A small quadcopter carries its two rear motors on one part under its bottom deck. Coordinates are in mm from the middle of the four motors, with y to the rear.

- Motor axes at (±62.5, 46). Each 17 mm foot stands on top and takes four M2 screws on a 12 mm circle. On the +x side the first is at -28° from +x; the other side is mirrored.
- A 4 mm clip on the shaft's end turns just below each foot.
- The deck lies on top, with M3 screws at (±16.5, 34.2) and (0, 27.8).
- M3 nuts, 5.5 mm across flats, hang below the deck at (±15.25, 22.85). Keep clear of them.
- Motor screws allow 5 mm of thickness here.
- Loads at each motor: 5.8 N upward, and 20 N inward acting 23 mm above the part's mid-height.
- Three 1.3 mm leads per motor run along the top.
- Low cost matters; 300 a year.

Two motors and three deck screws suggest a flat chevron, which a router cuts from 5 mm sheet in one outline. Phenolic laminate is cheap and strong enough here.

The limbs are 9.7 mm wide and sweep back at 17.2°. That carries the three leads side by side and passes the deck's nuts with 0.5 mm to spare. The weakest section is at the outer M3 hole, where 8.7 mm of width is left and the section modulus is 8.7 × 5² / 6 = 36 mm³. Thrust gives 5.8 × 46 / 36 = 7 MPa and the inward push 20 × 23 / 36 = 13 MPa, so about 20 MPa together.

Each end is a round pad of 10 mm radius, which supports the whole 17 mm foot. A 5 mm hole in its middle clears the turning clip by 0.5 mm all round. Radii of 4 mm blend pads into limbs. The screw holes are plain clearance holes, 3.2 and 2.2 mm.

CAD program (CadQuery, mm):

```python
"""Rear arm."""

from math import cos, hypot, radians, sin, tan
import cadquery as cq

ARM_T = 5
MOTOR_X, MOTOR_Y = 62.5, 46
MOTOR_PCD = 12  # standard motor foot: four M2 on a 12 mm circle
FOOT_TURN = -28  # of the foot on the +x side, so that the leads follow the arm
M2_CLEAR = 2.2
M3_CLEAR = 3.2
POST_X = 16.5
POST_TAIL = 34.2
NUT_TAIL = 27.8
MOTOR_PAD_R, CLIP_HOLE = 10, 5
REAR_SWEEP, REAR_TIP, REAR_BACK, REAR_KNEE = 17.2, 22, 39, 22
SIDES = (-1, 1)


def polar(r, angle):
    return r * cos(radians(angle)), r * sin(radians(angle))


def foot_holes(side):
    return [(side * (MOTOR_X + x), MOTOR_Y + y) for x, y in (polar(MOTOR_PCD / 2, FOOT_TURN + 90 * k) for k in range(4))]


def along(x0, y0, sweep, x):
    return y0 + (x - x0) * tan(radians(sweep))


def is_pad_corner(edge):
    c = edge.Center()
    return abs(c.x) < MOTOR_X and abs(hypot(abs(c.x) - MOTOR_X, c.y - MOTOR_Y) - MOTOR_PAD_R) < 0.01


pads = [(a * MOTOR_X, MOTOR_Y) for a in SIDES]

# the rear chevron: corners (x, y, radius) of its +x half
half = [(0, REAR_TIP, 6), (MOTOR_X, along(0, REAR_TIP, REAR_SWEEP, MOTOR_X), 0), (MOTOR_X, along(REAR_KNEE, REAR_BACK, REAR_SWEEP, MOTOR_X), 0), (REAR_KNEE, REAR_BACK, 10),
        (6.5, 39, 3), (0, 36, 4)]
corners = half + [(-x, y, r) for x, y, r in reversed(half) if x]

arm = cq.Workplane("XY").polyline([(x, y) for x, y, r in corners]).close().extrude(ARM_T)
for x, y, r in corners:
    if r:
        arm = arm.edges("|Z").edges(cq.selectors.NearestToPointSelector((x, y, ARM_T / 2))).fillet(r)

# motor pads, blended into the arm
arm = arm.union(cq.Workplane("XY").pushPoints(pads).circle(MOTOR_PAD_R).extrude(ARM_T))
arm = arm.edges("|Z").filter(is_pad_corner).fillet(4)

result = (
    arm.faces(">Z").workplane(origin=(0, 0, 0))
    .pushPoints([(a * POST_X, POST_TAIL) for a in SIDES] + [(0, NUT_TAIL)]).hole(M3_CLEAR)
    .pushPoints(foot_holes(1) + foot_holes(-1)).hole(M2_CLEAR)
    .pushPoints(pads).hole(CLIP_HOLE)
)
```
